- Side wall of a rover's motor electronics case. People use this side.
- Datum: middle of the outer face, x to the right, y up.
- Floor and lid are 104 mm apart. Each is fixed by M3 screws into the wall's edge at x = -215, 0 and 215, 3 mm behind the outer face. The folded end walls are 465 mm apart inside, with 1.5 mm bend radii.
- Three breakers, 24 × 58, at x = -200, -108 and -80, y = 8.5; each has two M3 screws 46 apart, upright, and wires from its middle.
- An upper deck under 10 kg hangs on six M4 screws; three enter here at x = -165, 27 and 181, y = -25.5.
- A 50 × 26 × 2 clear pane at x = 138, y = -11.5, flush outside.
- Four cable mounts inside, on M3 screws at x = -129 and 150, y = ±45.
- Sand and dust outside. Two a year.

Screws into the wall's edge rule out thin sheet. In a 6 mm plate an M3 thread keeps 1.5 mm of metal on each side, so I mill the panel from 6061-T6. It also makes the case's long side stiff. White paint finishes it.

It is 462 × 104 mm: full height between floor and lid, and 1.5 mm short at each end to clear the bends. That leaves a slot 1.5 mm wide and 104 mm high at each end, which would let sand and dust into the case. I fill both slots with silicone sealant, over the full height and the panel's 6 mm thickness, once the panel is screwed to the floor. It is a neutral-cure grade, because the acetic acid from the common kind corrodes electronics. It cures flush with the top edge before the lid goes on, so the lid still comes off.

A pocket in the back, 438 × 60 and 2.5 deep, saves about 0.18 kg. It ends at y = -20, so the deck's M4 threads at -25.5 keep the full 6 mm. The breakers' M3 screws hold in the remaining 3.5 mm, which is enough for such light units. A 12 mm hole behind each passes its wires.

The pane drops into a 2 mm recess and is glued to a 4 mm ledge round a 42 × 18 opening. The cable mounts sit above and below the pocket, on full thickness. Two shallow grooves run along the front.

CAD program (FreeCAD, mm):

```python
"""Near panel."""

import FreeCAD as App
import Part
from FreeCAD import Vector

CLEAR = {3: 3.4, 4: 4.5, 5: 5.5, 6: 6.6, 8: 9}  # ISO 273 clearance holes
FRAME_TOP = 690
BEARER = (22, 300, 10)
SERVO, SERVO_Z, SERVO_T, PANEL_T = (312, 468, 332, 107), FRAME_TOP + BEARER[2], 1.5, 6
PANEL_L, PANEL_H, PANEL_SCREWS = SERVO[1] - 4 * SERVO_T, SERVO[3] - 2 * SERVO_T, (-215, 0, 215)  # neutral-cure silicone fills the 1.5 slot at each end
PANEL_MID = SERVO_Z + SERVO[3] / 2
BREAKERS = (112, 204, 232)
BREAKER_Z = 762
BREAKER_SCREWS = (-23, 23)
WINDOW = (450, 742, 50, 26)
TIE_MOUNTS = [(x, y) for x in (183, 462) for y in (-45, 45)]
STRAPS = (147, 339, 493)
STRAP_SCREW_Z = 728


def drill(piece, points, diameter, depth, direction=Vector(0, 0, -1)):
    """Holes into a face of the piece being built."""
    for p in points:
        piece = piece.cut(Part.makeCylinder(diameter / 2, depth, Vector(*p), direction))
    return piece


def block(x, y, z, length, width, height, radius=0):
    """A block centred on x, y that stands on z, with its upright edges rounded."""
    box = Part.makeBox(length, width, height, Vector(x - length / 2, y - width / 2, z))
    if radius:
        upright = [e for e in box.Edges if e.BoundBox.ZLength > height / 2]
        box = box.makeFillet(radius, upright)
    return box


piece = block(0, 0, -PANEL_T, PANEL_L, PANEL_H, PANEL_T)
piece = piece.cut(block(0, 10, -PANEL_T, PANEL_L - 24, 60, 2.5, 7))
for side in (-1, 1):
    piece = piece.cut(block(0, side * (PANEL_H / 2 - 14), -1, PANEL_L, 3, 1))
    screws = [(x, side * PANEL_H / 2, -PANEL_T / 2) for x in PANEL_SCREWS]
    piece = drill(piece, screws, 3, 9, Vector(0, -side, 0))
piece = drill(piece, [(x - SERVO[0], STRAP_SCREW_Z - PANEL_MID, 0) for x in STRAPS], 4, PANEL_T)

for x in BREAKERS:
    bx, by = x - SERVO[0], BREAKER_Z - PANEL_MID
    piece = drill(piece, [(bx, by + y, 0) for y in BREAKER_SCREWS], 3, PANEL_T)
    piece = drill(piece, [(bx, by, 0)], 12, PANEL_T)
piece = drill(piece, [(x - SERVO[0], y, 0) for x, y in TIE_MOUNTS], CLEAR[3], PANEL_T)

wx, wy = WINDOW[0] - SERVO[0], WINDOW[1] - PANEL_MID
piece = piece.cut(block(wx, wy, -2, WINDOW[2], WINDOW[3], 2, 3.5))
piece = piece.cut(block(wx, wy, -PANEL_T, WINDOW[2] - 8, WINDOW[3] - 8, PANEL_T, 3.5))

result = piece.removeSplitter()
Part.show(result)
```
